- Needed: the piece that joins a breaker's handle to its latch and pushes the contacts shut, 300,000 a year, for 10,000 switchings.
- Datum: the handle's pivot, breaker off. Positions are (up, forward) in mm; Z is the distance from the breaker's mid-plane.
- Handle: blind hole at (2.4, 4.4), 1.58 mm at its mouth and about 1.5 mm at the bottom, from Z 13.25 in to Z 9.2.
- Latch: 1.5 mm hole at (15.6, -3.0) in a plate at Z 12.6 to 13.8.
- Both joints turn freely as the handle swings 85°.
- Load: at on the springs make 240 Nmm on the contact carrier. The link acts 7.1 mm from its shaft, so it carries 34 N in compression.
- Room: the shell's inner face is at Z 16.4. The front cover dips to a corner at (5.8, 2.1), right across the link's way.

Two pivots and the bar between them can be one bent wire, with nothing to rivet. I use hard-drawn stainless, 1.4 mm thick, which turns in both holes.

- **Length:** 15.1 mm between the two legs, from the hole positions.
- **Legs:** they point inward from a bar at Z 15.6. One goes 3.7 mm into the handle; the other passes through the latch by 0.8 mm.
- **Retention:** the bar's outer side is 0.1 mm from the shell, so the closed housing keeps both legs in their holes.
- **Bow:** a straight bar would run through the cover's corner. I bend it about 2 mm toward the rail, which clears the corner through the whole swing, by about 0.1 mm at the closest.
- **Strength:** the bow lies 2.1 mm off the line of thrust and the bar 2.4 mm beside the latch, 3.2 mm together. 34 N x 3.2 mm = 109 Nmm, and on the wire's 0.27 mm³ that is about 400 MPa, which hard-drawn wire carries.
- **Bends:** 1.1 mm inside radius.

The part in build123d (millimetres):

```python
"""Link, drawn with the breaker off.

X is up and Y forward, from the middle of the rail: the brief's datum, the handle's pivot, is at PIVOT.
Z starts at the breaker's mid-plane and is negative on the link's side.
"""

from math import cos, radians, sin
from build123d import *

PIVOT = (-8.5, 57.3)
SHAFT = (8, 46.5)
OPEN = 20
RESET = 9
CRANK_R, CRANK_OFF, LINK_D, LINK_R, LINK_X = 5, 61.5, 1.4, 1.8, 15.6  # at on the link's 34 N pass 1.3 mm over centre
LATCH_PIVOT, LATCH_EYE = (5.5, 8.3), (2, 7.1)  # the thrust passes 1.1 mm from the pivot: the freed latch folds up to a friction of 0.6


def polar(r, angle, about=(0, 0)):
    return about[0] + r * cos(radians(angle)), about[1] + r * sin(radians(angle))


def on_carrier(point):
    return polar(point[1], OPEN + 90, polar(point[0], OPEN, SHAFT))


LATCH_POSE = Pos(on_carrier(LATCH_PIVOT)) * Rot(0, 0, OPEN - RESET) * Pos(LATCH_PIVOT).inverse()
CRANK, EYE = polar(CRANK_R, CRANK_OFF, PIVOT), tuple((LATCH_POSE * Pos(LATCH_EYE)).position)[:2]
LINK_PATH = [(*CRANK, -9.5), (*CRANK, -LINK_X), (-3, 57.6, -LINK_X), (*EYE, -LINK_X), (*EYE, -11.8)]


def bent(path, radius):
    with BuildLine() as line:
        FilletPolyline(*path, radius=radius)
    return line.wire()


path = bent(LINK_PATH, LINK_R)
diameter = LINK_D

with BuildPart() as part:
    with BuildSketch(Plane(path @ 0, z_dir=path % 0)):
        Circle(diameter / 2)
    sweep(path=path)

result = part.part
```
